Under a portable toilet's bowl, a rubber seal joins the removable upper tank to the waste tank. Design the piece that clamps this seal and leads the bowl's collar into it each time the tank is set down.

z = 0 is the top of the plate below; the seal's centre is the origin.
- Main seal: a flange 106 mm across, its top at z = 2.5, with a bead beneath that wants 0.9 mm of squeeze; above it a neck 93 mm across, to z = 8.
- Collar: comes down to z = -1.5, 81.3 mm across at z = 9. It must be centred within 0.3 mm a side.
- Vent seal at (38.5, -46): a flange 12 mm across and 2 mm thick, which must breathe upward.
- Plate: bosses 8 mm across and 5 mm high at (±24, ±55) for short 3.5 mm screws; longer ones pass at x = ±63, y = -46, 0, 46. Ribs stand at y = -65 and 66.

Room ends at z = 12.5 and x = ±70. Splashes of waste and cleaners, 0 to 60 °C; 50,000 a year.

Clamp and guide are one moulding, so the collar is centred on the same piece that holds the seal. ABS keeps the guide's bore true.

The base is 136 x 125 mm and 2.5 mm thick, and fits between the plate's ribs. A raised ring over the main seal's flange presses its bead down on the plate. Round the neck stands a rim with a 2.4 mm wall and a 93 mm bore, which keeps the rubber from spreading when the collar enters.

Above the seal the rim turns inward to 81.8 mm. That leaves the collar about 0.27 mm a side. A 45 degree lead-in, 1.2 mm wide, catches it first. The top lies at z = 11.5, 1 mm under the limit.

A shallow cup squeezes the vent's flange by 0.4 mm, and a 4 mm hole lets the gas out. Cups over the four bosses bring the short screws' clamp close to the main seal.

The part in CadQuery (millimetres):

```python
"""Seal cover."""

from math import radians, tan
import cadquery as cq

PLATE_W = 136
COVER_T = 2.5
COVER_HOLE = 93
RIB_H = 10.5
SEAL_FLANGE = 106
GUIDE_D, GUIDE_Z, GUIDE_LEAD = 81.8, 9, 1.2  # the cover's guide centres the bowl's collar in the seal, with under 0.3 of play
COVER_SCREWS = [(x, y) for x in (-63, 63) for y in (-46, 0, 46)]
RING_SCREWS, RING_BOSS = [(x, y) for x in (-24, 24) for y in (-55, 55)], 5  # short screws, into the plate's bosses
VENT_AT = (38.5, -46)
VENT_FLANGE = 12
VENT_T = 2
VENT_SQUEEZE = 0.4
SHEET = 2.5
CLEAR_D = 4
BOSS_D = 8
PLAY = 0.3
ROOT = 0.8


def lean(height, draft):
    return abs(height) * tan(radians(draft))


def peg(d, z0, z1, at=(0, 0), draft=0):
    """A round peg of that diameter at z0; it narrows toward z1."""
    return (
        cq.Workplane("XZ", origin=(*at, 0))
        .polyline([(0, z0), (d / 2, z0), (d / 2 - lean(z1 - z0, draft), z1), (0, z1)])
        .close()
        .revolve(360, (0, 0, 0), (0, 1, 0))
    )


outline = cq.Sketch().rect(PLATE_W, SEAL_FLANGE + 19).vertices().fillet(9)
cover = (
    cq.Workplane("XY")
    .placeSketch(outline)
    .extrude(COVER_T, taper=1)
    .union(peg(SEAL_FLANGE + 8, 1, 2 * COVER_T, draft=5))
    .edges(cq.selectors.NearestToPointSelector((0, 0, COVER_T)))
    .fillet(ROOT)
)

# A stiff rim, cups over the plate's bosses, and a pocket for the vent's seal
cover = cover.union(peg(COVER_HOLE + 5, 1, RIB_H + 1, draft=1))
cover = cover.union(peg(VENT_FLANGE + 5, 1, VENT_T + SHEET - 0.2, VENT_AT, 2))
for at in RING_SCREWS:
    cover = cover.union(peg(BOSS_D + 5, 1, RING_BOSS + COVER_T, at, 1))

cover = (
    cover.cut(peg(SEAL_FLANGE + 3, 0, COVER_T, draft=3))
    .cut(peg(COVER_HOLE, GUIDE_Z, 0, draft=-0.6))
    .cut(peg(VENT_FLANGE + 1.2, 0, VENT_T - VENT_SQUEEZE, VENT_AT))
)
for at in RING_SCREWS:
    cover = cover.cut(peg(BOSS_D + 2 * PLAY, 0, RING_BOSS, at, 1))

# The rim hugs the seal, and turns in over it as the collar's guide, with a lead-in
cover = cover.cut(peg(GUIDE_D, GUIDE_Z, RIB_H + 1, draft=-1))
cover = cover.cut(peg(GUIDE_D + 2 * GUIDE_LEAD, RIB_H + 1, GUIDE_Z, draft=45))

screws = (
    cq.Workplane("XY")
    .pushPoints([*COVER_SCREWS, *RING_SCREWS, VENT_AT])
    .circle(CLEAR_D / 2)
    .extrude(RIB_H + 1)
)

result = cover.cut(screws)
```
